A robot's forearm carries the wrist, and two concentric drive shafts run through it. Distances count from the wrist centre, where roll and bend axes cross.

- Root, 555 mm behind: Ø84 spigot, 5 mm long, and twelve M6 threads on a 122 mm circle.
- Shafts: 22 mm outside, in two 20x32x7 bearings from 49 to 35 mm behind.
- Right side, 29.5 mm out: a 0.5 mm shim, and on it the bend reducer with Ø56 pilot and ten M5 screws on a 96 mm circle.
- Left side: a 30x42x7 bearing that starts 42 mm out and carries the wrist's other cheek; inside it a cross shaft in two 10x22x6 bearings, 15 and 44 mm out.
- The wrist folds 140° up and down. It carries a Ø100 case that starts 84 mm ahead, with a 4 mm chamfer on its rear edge.
- Load in use: 0.7 kN across the arm, 200 mm ahead.
- On top, two hose posts (M6) 499 and 238 mm behind, and a hose bracket 164 mm behind, on two M4 screws 12 mm apart across the arm.
- Grease for the gears in the nose: an M6 nipple under the wrist centre, and an M6 outlet on top, 29.5 mm behind, through which a key also reaches the bevel pinion's set screw.
- On the left, 31 mm behind: a 6 mm pin that zeroes the bend axis.
- 500 a year, without permanent moulds.

A tube with a narrow neck answers both the load and the fold. It is sand cast in A356 round a core that runs right through, then machined from both ends and both sides.

The tube tapers towards the wrist, with walls of 7 to 9 mm over most of its length. The neck is 40 mm high, and two scoops let the Ø100 case swing in. Their floors lie 16.5 mm from the axis, which leaves 4 mm over the 25 mm core. The neck is weakest at the shaft bearings' bore, where 0.7 kN x 250 mm = 175 Nm on about 8 cm³ gives 22 MPa.

The nose is bored from the front, so both shaft bearings slide in against a shoulder and a circlip holds them. The left trunnion does two jobs: its outside is the journal of the cheek bearing, and its bore holds the cross shaft's bearings. The posts stand on small raised pads with flat tops.

The part in CadQuery (millimetres):

```python
"""Forearm."""

import math
import cadquery as cq

FOREARM = 795
TRAVEL = {"turn": (-180, 180), "shoulder": (-110, 155), "elbow": (-86, 160), "roll": (-200, 200), "bend": (-140, 140), "twist": (-360, 360)}
PITCH = {3: 0.5, 4: 0.7, 5: 0.8, 6: 1, 8: 1.25, 10: 1.5, 12: 1.75, 16: 2}
TAP_DRILL = {3: 2.5, 4: 3.3, 5: 4.2, 6: 5, 8: 6.8, 10: 8.5, 12: 10.2, 16: 14}
CLEARANCE = {3: 3.4, 4: 4.5, 5: 5.5, 6: 6.6, 8: 9, 10: 11, 12: 13.5}


def level(z, x=0, y=0, out=1):
    return cq.Plane((x, y, z), (1, 0, 0), (0, 0, out))


def side(y, x=0, z=0, out=1):
    """A face square to Y. Its second coordinate is -Z where it looks left, and Z where it looks right."""
    return cq.Plane((x, y, z), (1, 0, 0), (0, out, 0))


def across(x, y=0, z=0, out=1):
    return cq.Plane((x, y, z), (0, 1, 0), (out, 0, 0))


def polar(radius, angle):
    return radius * math.cos(math.radians(angle)), radius * math.sin(math.radians(angle))


def circle_of(pcd, count, first=0):
    return [polar(pcd / 2, first + 360 * k / count) for k in range(count)]


def spun(profile, plane, points=((0, 0),)):
    """Revolves (radius, height) points about the plane's normal, at each of the points."""
    solid = cq.Workplane("XZ").polyline(profile).close().revolve(360, (0, 0, 0), (0, 1, 0)).val()
    return cq.Workplane(plane).newObject([solid.moved(cq.Location(plane) * cq.Location(cq.Vector(x, y, 0))) for x, y in points])


def boss(d, plane, height, draft=20):
    return cq.Workplane(plane).circle(d / 2).extrude(height, taper=draft)


def bore(plane, steps, lead=0.5):
    """A stepped bore: (diameter, depth from the mouth)."""
    top = lead
    profile = [(0, 0)]
    if lead:
        profile.append((steps[0][0] / 2 + lead, 0))
    for d, depth in steps:
        profile += [(d / 2, -top), (d / 2, -depth)]
        top = depth
    return spun(profile + [(0, -top)], plane)


def through_hole(plane, d, depth, points=((0, 0),)):
    return spun([(0, 0.5), (d / 2, 0.5), (d / 2, -depth - 1), (0, -depth - 1)], plane, points)


def blind_tap(plane, d, depth, points=((0, 0),)):
    core, drilled = TAP_DRILL[d] / 2, depth + 2 * PITCH[d]
    tip = drilled + core * math.tan(math.radians(20))
    return spun([(0, 0.5), (d / 2, 0.5), (d / 2, -depth), (core, -depth), (core, -drilled), (0, -tip)], plane, points)


FOREARM_ROOT = 240
FOREARM_BOLTS, FOREARM_GRIP = circle_of(122, 12, 15), 9
FOREARM_PILOT = 84
ROOT_X, BARREL_R, BEND_FACE, TRUNNION_END = FOREARM_ROOT - FOREARM, 31, -30, 54
NECK = [(-132, -46, 46, 46, 2), (-120, -45.5, 45.5, 45.5, 2), (-108, -44.5, 44, 43, 2.1), (-99, -42.5, 40, 35, 2.3), (-90, -39, 37, 22, 2.5),
        (-80, -34, 36, 20, 2.6), (-68, -30, 35, 20, 2.6), (-54, -27, 34, 20, 2.6), (-40, -26, 33, 20, 2.6), (-26, -26, 32, 20, 2.6), (-12, -26, 31, 20, 2.6)]  # x, right, left, half height, fullness
NECK_CORE_R, NECK_WALL = 12.5, 4
SHIM = 0.5  # nominal; chosen at assembly, the shims under the bend reducer and at the cross shaft set the two bevel meshes in the nose
CASE_5_BOLTS = circle_of(96, 10)
SHAFT_BEARING, CROSS_BEARING, CHEEK_BEARING = (20, 32, 7), (10, 22, 6), (30, 42, 7)
SHAFT_BEARING_X, CROSS_BEARINGS_Y, CHEEK_BEARING_Y = -49, (15, 44), 42
NOSE_GROOVE, CROSS_GROOVE = (33.7, 1.3), (23, 1.1)  # DIN 472 32 and 22
NOSE_CLIP_X, CROSS_CLIP_Y = SHAFT_BEARING_X + 2 * SHAFT_BEARING[2], CROSS_BEARINGS_Y[1] + CROSS_BEARING[2] + SHIM
PINION_SCREW_X = -29.5
FOREARM_REAR = across(ROOT_X, out=-1)
FOREARM_RIGHT = side(BEND_FACE + SHIM, out=-1)
NOSE_PLUG_D, NOSE_PLUG_X = 35, 22
NOSE_RELIEF = (28, NOSE_PLUG_X - SHAFT_BEARING_X + 1.5)  # it leaves a shoulder for the outer ring only
POST_PADS, BRACKET_PAD = [(-499, 55), (-238, 50)], (-164, 49)
SPARE_THREAD = cq.Plane((-142, *polar(46.6, 27)), (1, 0, 0), (0, *polar(1, 27)))  # for the user's clips
BEND_ZERO_X = -31


def neck_section(x, right, left, half, fullness):
    middle, wide = (left + right) / 2, (left - right) / 2
    reach = lambda c, s: (abs(c) ** fullness + abs(s) ** fullness) ** (-1 / fullness)
    points = [cq.Vector(x, middle + wide * c * reach(c, s), half * s * reach(c, s)) for c, s in circle_of(2, 16, 11.25)]
    return cq.Wire.assembleEdges([cq.Edge.makeSpline(points, periodic=True, parameters=list(range(17)))])


def neck_scoop():
    """It lets the tool fold back. Its flat floor leaves a full wall over the core."""
    profile = cq.Sketch().polygon([(70, 30), (83, 51.5), (170, 51.5), (170, 30), (70, 30)]).vertices().fillet(4)
    room = cq.Workplane("XY").box(200, 120, 200, centered=(False, True, False)).translate((-200, 0, NECK_CORE_R + NECK_WALL))
    return (
        cq.Workplane("XY")
        .placeSketch(profile)
        .revolve(360, (0, 0, 0), (1, 0, 0))
        .rotate((0, 0, 0), (0, 1, 0), TRAVEL["bend"][0])
        .intersect(room)
        .faces("<Z")
        .edges()
        .fillet(3)
    )


def forearm_body():
    tube = spun([(0, ROOT_X), (68, ROOT_X), (68, ROOT_X + FOREARM_GRIP), (55.5, ROOT_X + FOREARM_GRIP), (55.5, ROOT_X + 15), (55, ROOT_X + 16),
                 (53, ROOT_X + 80), (46.5, -139), (48, -136), (48, -130), (44, -125), (0, -125)], across(0))
    cheek_r = (CHEEK_BEARING[0] + 0.01) / 2
    head = spun([(0, BEND_FACE + SHIM), (55, BEND_FACE + SHIM), (55, -24), (52, -21), (BARREL_R + 1, -18.5), (BARREL_R, -17), (BARREL_R, 33), (BARREL_R - 3, 36),
                 (24, 37), (17, 37), (17, CHEEK_BEARING_Y), (cheek_r, CHEEK_BEARING_Y), (cheek_r, TRUNNION_END), (0, TRUNNION_END)], side(0))
    head = head.cut(boss(18, level(-BARREL_R - 1), 3))
    body = tube.union(cq.Workplane(obj=cq.Solid.makeLoft([neck_section(*row) for row in NECK]))).union(head)
    for x, z in [*POST_PADS, BRACKET_PAD]:
        body = body.union(boss(26, level(z - 6, x), 6))
    scoop = neck_scoop()
    return body.cut(scoop).cut(scoop.rotate((0, 0, 0), (1, 0, 0), 180))


def forearm_room():
    return spun([(0, ROOT_X - 40), (39, ROOT_X - 40), (39, ROOT_X + 12), (46, ROOT_X + 30), (41, -230), (35, -205), (34, -140), (NECK_CORE_R, -102), (NECK_CORE_R, 75), (0, 75)], across(0))


forearm = forearm_body().cut(forearm_room())

# flutes
for s in (1, -1):
    forearm = forearm.cut(cq.Workplane(side(s * 42, -175, out=s)).slot2D(66, 13).extrude(8))

# seats
forearm = (
    forearm
    .cut(bore(FOREARM_REAR, [(FOREARM_PILOT, 6)]))
    .cut(bore(across(BARREL_R + 1), [(NOSE_PLUG_D, BARREL_R + 1 - NOSE_PLUG_X)], lead=0))
    .cut(bore(across(NOSE_PLUG_X), [(SHAFT_BEARING[1], NOSE_PLUG_X - SHAFT_BEARING_X), NOSE_RELIEF]))
    .cut(bore(FOREARM_RIGHT, [(56, 4), (46, 22)]))
    .cut(bore(side(TRUNNION_END), [(CROSS_BEARING[1], TRUNNION_END - CROSS_BEARINGS_Y[0] + SHIM), (20, 46)]))
)

# circlip grooves
forearm = (
    forearm
    .cut(cq.Workplane(side(CROSS_CLIP_Y)).circle(CROSS_GROOVE[0] / 2).extrude(CROSS_GROOVE[1]))
    .cut(cq.Workplane(across(NOSE_CLIP_X)).circle(NOSE_GROOVE[0] / 2).extrude(NOSE_GROOVE[1]))
)

# screw holes
forearm = (
    forearm
    .cut(through_hole(FOREARM_REAR, CLEARANCE[6], FOREARM_GRIP + 2, FOREARM_BOLTS))
    .cut(through_hole(FOREARM_RIGHT, 5, 10, [p for p in CASE_5_BOLTS if p[0] > -40]))
    .cut(blind_tap(FOREARM_RIGHT, 5, 10, [p for p in CASE_5_BOLTS if p[0] <= -40]))
)
for x, z in POST_PADS:
    forearm = forearm.cut(through_hole(level(z, x), 6, 12))
forearm = (
    forearm
    .cut(blind_tap(level(BRACKET_PAD[1], BRACKET_PAD[0]), 4, 9, [(0, -6), (0, 6)]))
    .cut(blind_tap(SPARE_THREAD, 6, 7))
    .cut(through_hole(level(2 - BARREL_R, out=-1), 6, 13.5))
    .cut(through_hole(level(NECK[-1][3], PINION_SCREW_X), 6, 4.5))
)

# Each axis is zeroed by two of these: a pin joins them on axes 1, 2, 3 and 5, and a gauge bridges them on 4 and 6
zero_tip = 14.5 + 2.9 * math.tan(math.radians(20))
forearm = forearm.cut(
    spun([(0, 0.5), (4, 0.5), (4, -5), (3, -5), (3, -13), (2.9, -13), (2.9, -14.5), (0, -zero_tip)], side(36, BEND_ZERO_X))
)

result = forearm
```
